Inside a powder-coated steel wall cabinet, an equipment plate stands on four of these supports, 12,000 a year, with its rear face 13.8 mm in front of the 1.2 mm back sheet. The plate is 2 mm thick and has a 7 mm wide open slot at each support, through which a serrated M6 x 12 flange screw holds it from the front; it weighs at most 7 kg with all that is on it, and the cabinet hangs upright indoors. Each support is also part of the earth connection between plate and cabinet, so it must conduct at both ends.

A plain round spacer does this, turned from 14 mm bright bar: faced, drilled, tapped M6 and parted off at 13.8 mm. S235 is chosen because the post is welded to the back sheet, and free-cutting steel tends to crack in a weld.

The diameter follows from the slot. After a 0.5 mm chamfer the face is 13 mm across, which leaves (13 - 7) / 2 = 3 mm of seat on each side of the slot.

The thread runs right through. The screw uses 12 - 2 = 10 mm of it and ends 3.8 mm short of the back sheet, so it can't push against it. The weight is small: 7 kg x 9.81 / 4 = 17 N on each post.

The post is coated together with the cabinet, but its seat and thread are masked. Paint there would break the earth path.

The part in CadQuery (millimetres):

```python
"""Plate post."""

import cadquery as cq

DEPTH = 160
SHEET = 1.2
CHAMFER = 0.5
PLATE_T = 2
PLATE_Y = 143
POST_D = 14
POST_H = DEPTH - SHEET - PLATE_Y - PLATE_T

result = (
    cq.Workplane("XY")
    .circle(POST_D / 2)
    .extrude(POST_H)
    .faces(">Z")
    .edges()
    .chamfer(CHAMFER)
    .faces(">Z")
    .workplane()
    .hole(6)  # M6
)
```
